- The rod draws up the lower end of a compression spring in a leg brace when the wearer turns a thumb tab.
- Datum: the face that carries the spring's seat; distances upward, in mm.
- The seat is acetal with a 5.2 bore. It rests on this face and must slip as the rod turns. Load up to 305 N.
- Seat, spring, plunger and a bar with a 5.4 bore are threaded on from the top.
- A fixed M5 × 0.8 nut lies from 106 to 110.7 at the lowest setting. The rod then rises 12.
- The tab slides over the rod's top from 113 up, in a blind bore that ends at 140.5. A 2 mm cross pin at 119.5 joins them. Turning takes about 0.2 N·m.
- Damp, with some grit.
- 5,000 a year.

The spring pulls the rod against its nut, so this is a long screw with a head at the bottom. Stainless 304 wire suits the damp. It is headed and thread-rolled like a spoke, which wastes no bar on a slender part.

The wire is 4.5 mm, the rolling blank for M5, and the rolled thread rises to 5 mm. That still passes the seat's 5.2 mm bore.

The head is 8 mm across and 2 mm thick. Round the bore it offers about 29 mm², so 305 N presses on the acetal with 10.5 MPa.

The thread is 37 mm long, from 92.5 mm to the end. At the highest setting the nut reaches down to 94 mm, still on full thread. The core carries 305 / 12.7 = 24 MPa.

The cross hole lies above the nut, where the rod carries only the turning torque. The rod runs on 10 mm past it.

The part in CadQuery (millimetres):

```python
"""Adjuster rod. Headed like a spoke; the M5 that is rolled on its upper end rises above the wire.

z = 0 is the underside of the head, 2 mm below the face that carries the spring's seat.
ROD_FOOT, ROD_TOP and TAB_PIN_Z are heights above the floor on which the brace's wearer stands.
"""

import cadquery as cq

ROD_D = 5
ROD_THREAD = 37
ROD_WIRE, ROD_HEAD_D, ROD_HEAD_H = 4.5, 8, 2  # the wire is the rolling blank of M5
ROD_FOOT, ROD_TOP = 154.5, 286
TAB_PIN_D = 2
TAB_PIN_Z = 276

length = ROD_TOP - ROD_FOOT
rod = (
    cq.Workplane("XY")
    .circle(ROD_HEAD_D / 2)
    .extrude(ROD_HEAD_H)
    .faces(">Z")
    .workplane()
    .circle(ROD_WIRE / 2)
    .extrude(length - ROD_THREAD - ROD_HEAD_H)
    .faces(">Z")
    .workplane()
    .circle(ROD_D / 2)
    .extrude(ROD_THREAD)
)
tab_pin = (
    cq.Workplane("XZ", origin=(0, 0, TAB_PIN_Z - ROD_FOOT))
    .circle(TAB_PIN_D / 2)
    .extrude(ROD_HEAD_D / 2, both=True)
)

result = rod.cut(tab_pin)
```
